- Job: the soft sweeping surface of a robot vacuum's brush. It must flick dirt off floors and bring it to a suction throat 52 mm wide.
- Datum: the roller's axis, at the throat's middle; the floor is 20 mm below.
- Core: a plastic tube, 24 mm outside, from -67.5 to +74.5 mm.
- Drive end: a fixed bearing boss, 19.6 mm across, reaches in to -69.5; the housing's wall is at -71.8. At the other end a cap begins at +76.5.
- Housing: a trough of 21.5 mm radius.
- It also holds three bristle strips, 144 mm long, with feet 2.9 mm wide and 2.5 mm deep.
- Motion: 1,250 rpm one way, counter-clockwise seen from the drive end; 0.12 N m at a jam.
- Hair, grit, damp; washed by the owner. 150,000 a year.

The brush must touch the floor without scratching it or stalling, so blades and sleeve are one moulding in soft TPE. It is moulded round a mandrel, and the blades bend out of the steel.

- Three blades reach a radius of 20 mm as moulded. The stretch onto the tube moves them out by 0.3, so they press lightly on the floor and run 1.2 mm inside the trough. They thin from 2.8 mm at the root to 1.2 at the tip and sweep backward, so they yield.
- They form a V: both ends lead the middle by 45 degrees, which moves dirt toward the throat.
- Between each two blades a channel takes a bristle strip, which is glued in. As moulded the channel is 0.1 mm narrower than the strip's foot, but the stretch onto the tube takes most of that, so the glue must hold the strip.
- The sleeve is 1.8 mm thick, 1.4 under the channels, with a 23.4 mm bore, stretched onto the 24 mm tube. With rubber of about 5 MPa stiffness and a friction of 0.4, that grip holds roughly 1 N m, well above 0.12. A 0.7 mm chamfer starts it on the tube.
- At the drive end it runs on to -71, 1.5 mm over the bearing boss, which hinders hair.

The model, in FreeCAD:

```python
"""Roller blades. The roller's axis is z, which points toward the drive end. The throat's middle, the brief's datum, is at z = -74, so a place p in the brief is at z = -74 - p."""

import math
import FreeCAD as App
import Part
from FreeCAD import Vector

ROLLER_D = 40
ROLLER_Y = (-71, 74.5)
TUBE_D = 24
ROLLER_TWIST = 45  # degrees by which the blades' ends lead their middle: the V carries the dirt to the throat
DECK_Y = (-74, 83.5)


def polar(r, angle):
    return r * math.cos(math.radians(angle)), r * math.sin(math.radians(angle))


def lead_in(d, face, size):
    """The cutter for a chamfer on a hole that enters at height face and points down."""
    depth = size + 0.05
    return Part.makeCone(d / 2 + size, d / 2 + size - depth, depth, Vector(0, 0, face), Vector(0, 0, -1))


BLADES_Z = (DECK_Y[0] - ROLLER_Y[0], DECK_Y[0] - ROLLER_Y[1])
SLEEVE_BORE = TUBE_D - 0.6
BLADES = 3


def blade_corners():
    """The outline of the roller's sleeve: blades swept backward, with a channel for bristles between each two."""
    r, tip, corners = TUBE_D / 2 + 1.5, ROLLER_D / 2, []
    for k in range(BLADES):
        channel = [(r, 46), (r + 2.2, 48), (r + 2.2, 55), (r - 0.3, 54), (r - 0.3, 66), (r + 2.2, 65), (r + 2.2, 72), (r, 74)]
        corners += [polar(radius, -360 * k / BLADES - a) for radius, a in [(r, -5), (tip, 8), (tip, 11.5), (r, 7), (r, 20), (r, 33), *channel, (r, 88), (r, 102)]]
    return corners[::-1]


def twisted(corners):
    """The outline drawn from the throat's middle to both ends of the roller, in a V."""
    middle = DECK_Y[0]
    start = Vector(0, 0, middle)
    points = [Vector(x, y, middle) for x, y in corners]
    outline = Part.makePolygon(points + points[:1])
    halves = []
    for end in BLADES_Z:
        length = abs(end - middle)
        spine = Part.Wire(Part.makeLine(start, start + Vector(0, 0, length)))
        helix = Part.makeHelix(360 / ROLLER_TWIST * length, length, 1).translated(start)
        sweep = Part.BRepOffsetAPI.MakePipeShell(spine)
        sweep.setAuxiliarySpine(helix, True, 0)
        sweep.add(outline)
        sweep.build()
        sweep.makeSolid()
        half = sweep.shape()
        # The lower half twists the same way about z as the upper one
        halves.append(half if end > middle else half.mirror(start, Vector(0, 0, 1)))
    return halves[0].fuse(halves[1])


blades = twisted(blade_corners())
blades = blades.cut(Part.makeCylinder(SLEEVE_BORE / 2, BLADES_Z[0] - BLADES_Z[1], Vector(0, 0, BLADES_Z[1])))
blades = blades.cut(lead_in(SLEEVE_BORE, BLADES_Z[0], 0.7))

result = blades
Part.show(result)
```
